This part closes the top of a robot's pedestal and carries the robot's base. Sizes are in mm from the centre of its upper face.

- Below it stands a box column of 6 mm mild steel, 412 (x) by 384 (y) outside, to which it is joined for good.
- The base has a flat foot, 343 square. Four M16 screws on a 300 square hold it and reach 17 below the face.
- Two hardened locating pins, 8 across and 20 long, stand half their length in this part, at (126, 158) and (−126, −158).
- The robot tilts the joint with up to 4,000 N m in any direction and twists it with 2,950 N m.
- The base must sit flat, and robots must be exchangeable without measuring.
- Dry hall with grinding dust. 1,500 a year.

The column is mild steel and the joint permanent, so I weld on a plate of S235. It is laser-cut to 430 × 400 mm, which leaves a ledge of 9 and 8 mm round the column for a fillet weld.

Welding warps a plate. I therefore start with 20 mm and face it to 18 mm afterwards. The two 8 mm pin holes are reamed 10 mm deep in the same set-up, so they stand square to the finished face.

The 18 mm that remain hold the full 17 mm of each M16 screw, in threads cut right through. At worst the tilt hangs on one corner screw: 4,000 N m over the 424 mm diagonal is 9.4 kN, little for an M16.

Both outer rims get a 0.5 mm chamfer. The middle has a 120 mm opening.

The part in CadQuery (millimetres):

```python
"""Pedestal top. The origin is the centre of its underside; the upper face lies at z = 18."""

import math
import cadquery as cq

DRILL_POINT = 140


def corners(u, v):
    return [(a * u / 2, b * v / 2) for a, b in ((1, 1), (-1, 1), (-1, -1), (1, -1))]


DOWEL_D, DOWEL_L = 8, 20
ANCHORS = corners(300, 300)
PIN_HOLES = corners(252, 316)  # two of them locate the base on its pedestal
TOP_PLATE = (430, 400, 6)
TOP_T = 18  # the top, as it is faced after welding
PLATE_BREAK = 0.5  # chamfer on both outer rims

length, width, radius = TOP_PLATE
top = (
    cq.Workplane("XY")
    .box(length, width, TOP_T, centered=(True, True, False))
    .edges("|Z")
    .fillet(radius)
    .faces("<Z or >Z")
    .edges()
    .chamfer(PLATE_BREAK)
)

# central window
top = top.cut(cq.Workplane("XY").circle(120 / 2).extrude(TOP_T))

# base screws
top = top.cut(cq.Workplane("XY").pushPoints(ANCHORS).circle(16 / 2).extrude(TOP_T))

# locating pins: reamed bores over the drill's deeper, pointed end
core = (DOWEL_D - 0.2) / 2
reamed = TOP_T - DOWEL_L / 2
drilled = reamed - 0.5
point = core / math.tan(math.radians(DRILL_POINT / 2))
pin_hole = (
    cq.Workplane("XZ")
    .polyline([
        (0, TOP_T + 1),
        (DOWEL_D / 2, TOP_T + 1),
        (DOWEL_D / 2, reamed),
        (core, reamed),
        (core, drilled),
        (0, drilled - point),
    ])
    .close()
    .revolve(360, (0, 0, 0), (0, 1, 0))
)
for x, y in PIN_HOLES[::2]:
    top = top.cut(pin_hole.translate((x, y, 0)))

result = top
```
